- Closes the outlet under a 16 L crop-spray tank, leads the liquid to a hose fitting and traps a strainer.
- Datum: the outlet neck's mouth, facing down; distances from it.
- Neck: 13 mm long with its 1.5 mm flange at the tank, male thread M36 x 2 over the other 11.5 mm, bore 22 mm.
- Flat gasket 36 x 22 x 2 mm, squeezed to 1.7 mm against the mouth.
- Strainer: a 20 mm cup that stands up into the neck, with a flange 24.8 mm across and 2.5 mm thick.
- Hose fitting from below: G1/4, thread 7 mm long, sealing on a flat face with its own ring.
- Undone by wet, gloved hands for cleaning.
- Crop chemicals, sun; only the tank's own head as pressure.
- 300 a year.

Polypropylene resists the chemicals and moulds well, but the sun makes its plain grades brittle, so it has to be a UV-stabilised one. An unscrewing core would cost too much for 300 caps a year, so the blank is moulded plain and both threads are cut afterwards in soft jaws.

The cap is 23 mm high. Its upper 13 mm covers the neck and stops just short of the flange. The M36 x 2 thread ends in a 3 mm relief at the floor, where the gasket lies and the thread keeps it from falling out.

A recess in the floor, 25 mm across and 2.5 mm deep, takes the strainer's flange flush, so the gasket traps it. Below it a 19 mm boss carries G1/4 over 7.5 mm, enough for the fitting's 7 mm, and its end is the flat sealing face.

Walls are about 2.6 mm. Eighteen ribs reach out to 44 mm for grip. Outside faces have at least 1 degree of draft, the core's long faces at least 0.6.

The model, in FreeCAD:

```python
"""Outlet cap. z points up to the tank, from the boss's flat end at 0; the neck's mouth lies at z = 11.7."""

import math
import FreeCAD as App
import Part
from FreeCAD import Vector

PORT_D = 13.16
PORT_DRILL = 11.8
LEAD_IN = 0.6  # chamfer at the mouth of a socket or bore
FITTING_WALL, PORT_BOSS = 2.6, 19
CAP_D = 104
OUTLET_RELIEF = 3
RELIEF_OVER, RELIEF_OFF = 0.3, 0.3  # such a groove is deeper than the thread, and stays off the sealing face
MOULD_DRAFT, CORE_DRAFT = 1, 0.6  # degrees, outside and inside
OUTLET_D = 36
OUTLET_PITCH = 2
OUTLET_H = 13
OUTLET_CAP_D = 44
OUTLET_FLOOR = 10


def tan(degrees):
    return math.tan(math.radians(degrees))


def outline(points):
    """A face through the points."""
    return Part.Face(Part.makePolygon([*points, points[0]]))


def spun(section):
    """Revolves (radius, height) points about z."""
    face = outline([Vector(r, 0, z) for r, z in section])
    return face.revolve(Vector(0, 0, 0), Vector(0, 0, 1), 360)


def minor(d, pitch):
    """The radius of an inside metric thread's crests."""
    return round(d / 2 - 0.541 * pitch, 2)


def cap_bore(r, mouth, floor):
    """What a cap's core leaves, with its draft: from the lead-in at its mouth to its floor."""
    wide = r + abs(floor - mouth) * tan(CORE_DRAFT)
    return [(wide + LEAD_IN, mouth), (wide, mouth - LEAD_IN), (r, floor)]


def chase(cap, d, mouth, floor, relief):
    """Cuts a cap's thread, and the groove at its floor."""
    start, end = floor + relief, floor + RELIEF_OFF
    thread = spun([(0, mouth), (d / 2, mouth), (d / 2, start), (d / 2 + RELIEF_OVER, start), (d / 2 + RELIEF_OVER, end), (0, end)])
    return cap.cut(thread)


OUTLET_CAP_H = OUTLET_FLOOR + OUTLET_H  # M36 x 2 above, G1/4 below
STRAINER_SEAT, STRAINER_SUNK = 25, 2.5
OUTLET_RIBS = (18, 2)  # how many, and how thick


def grip_ribs(profile, mouth, count, thick):
    """Ribs round a cap, of a (radius, height) profile; they are thickest at the height of its mouth."""
    heights = [z for _, z in profile]
    low, high = min(heights), max(heights)
    half_low, half_high = [thick / 2 - abs(z - mouth) * tan(MOULD_DRAFT) for z in (low, high)]
    side = outline([Vector(r, -thick, z) for r, z in profile]).extrude(Vector(0, 2 * thick, 0))
    front = outline([
        Vector(0, half_low, low),
        Vector(0, half_high, high),
        Vector(0, -half_high, high),
        Vector(0, -half_low, low),
    ]).extrude(Vector(CAP_D, 0, 0))
    rib = side.common(front)
    return [rib.rotated(Vector(0, 0, 0), Vector(0, 0, 1), 360 * k / count) for k in range(count)]


def outlet_cap_blank():
    boss, seat, skirt = PORT_BOSS / 2, STRAINER_SEAT / 2, OUTLET_D / 2 + FITTING_WALL
    step, floor = OUTLET_FLOOR - STRAINER_SUNK - FITTING_WALL, OUTLET_FLOOR - FITTING_WALL
    lean = (OUTLET_CAP_H - floor) * tan(MOULD_DRAFT)
    ribs = grip_ribs([(skirt - 1, floor + 1), (OUTLET_CAP_D / 2 - lean, floor + 3), (OUTLET_CAP_D / 2, OUTLET_CAP_H), (skirt - 1, OUTLET_CAP_H)], OUTLET_CAP_H, *OUTLET_RIBS)
    cap = spun([(PORT_DRILL / 2 - OUTLET_FLOOR * tan(CORE_DRAFT), 0), (boss, 0), (boss + 0.5, step), (seat + 1, step), (seat + 1 + STRAINER_SUNK, floor), (skirt, floor), (skirt + lean, OUTLET_CAP_H),
                *cap_bore(minor(OUTLET_D, OUTLET_PITCH), OUTLET_CAP_H, OUTLET_FLOOR), (seat, OUTLET_FLOOR), (seat, OUTLET_FLOOR - STRAINER_SUNK), (PORT_DRILL / 2, OUTLET_FLOOR - STRAINER_SUNK)])
    # the skirt's lower outer edge
    rim = [e for e in cap.Edges if isinstance(e.Curve, Part.Circle)
           and abs(e.Curve.Radius - skirt) < 1e-4 and abs(e.Curve.Center.z - floor) < 1e-4]
    cap = cap.makeFillet(1, rim)
    return cap.multiFuse(ribs).removeSplitter()


def make_outlet_cap():
    cap = chase(outlet_cap_blank(), OUTLET_D, OUTLET_CAP_H, OUTLET_FLOOR, OUTLET_RELIEF)
    cap = cap.cut(Part.makeCylinder(PORT_D / 2, OUTLET_FLOOR))
    return cap.removeSplitter()


result = make_outlet_cap()
Part.show(result)
```
